- Stops two batteries from rattling in the box of a slope mower.
- Each battery weighs 7 kg and measures 166 × 175 × 125 mm, but may be 2 mm over or under size.
- Six places, each a nominal 8 mm gap between a battery and flat painted steel: two against the box's front wall, two over the batteries and two at their outer sides.
- At four of these places the steel is a strip only 40 mm wide.
- Load: the batteries touch, so across a 45° bank both lean on one side pad with 97 N, and bumps add to that.
- Damp, engine vibration, and years under steady pressure.
- One pad for all places; 2,400 a year.

The gap can be anything from 6 to 10 mm, and the pad must press in all of them. At 12 mm thick it is squeezed by 4 mm in the nominal gap, by 2 mm behind a small battery and by 6 mm behind a large one. It never goes slack and never passes half its thickness.

The plan is 100 × 30 mm. Thirty fits on the 40 mm strip with 5 mm to spare on each side, and the length spreads the load: 97 N over 3,000 mm² is 32 kPa, which a firm sponge carries. I choose a closed-cell EPDM foam, since an open one would soak up water and hold it against the steel.

A steel-rule die cuts it from sheet in one stroke. The 2 mm corner radii keep the corners from lifting once the pad is taped down.

The part in FreeCAD (millimetres):

```python
"""Battery pad."""

import FreeCAD as App
import Part
from FreeCAD import Vector

PAD = (100, 30)
PAD_T = 12

shape = Part.makeBox(PAD[0], PAD[1], PAD_T, Vector(-PAD[0] / 2, -PAD[1] / 2, 0))
corners = [e for e in shape.Edges if abs(e.CenterOfMass.z - PAD_T / 2) < 1e-6]

result = shape.makeFillet(2, corners)
Part.show(result)
```
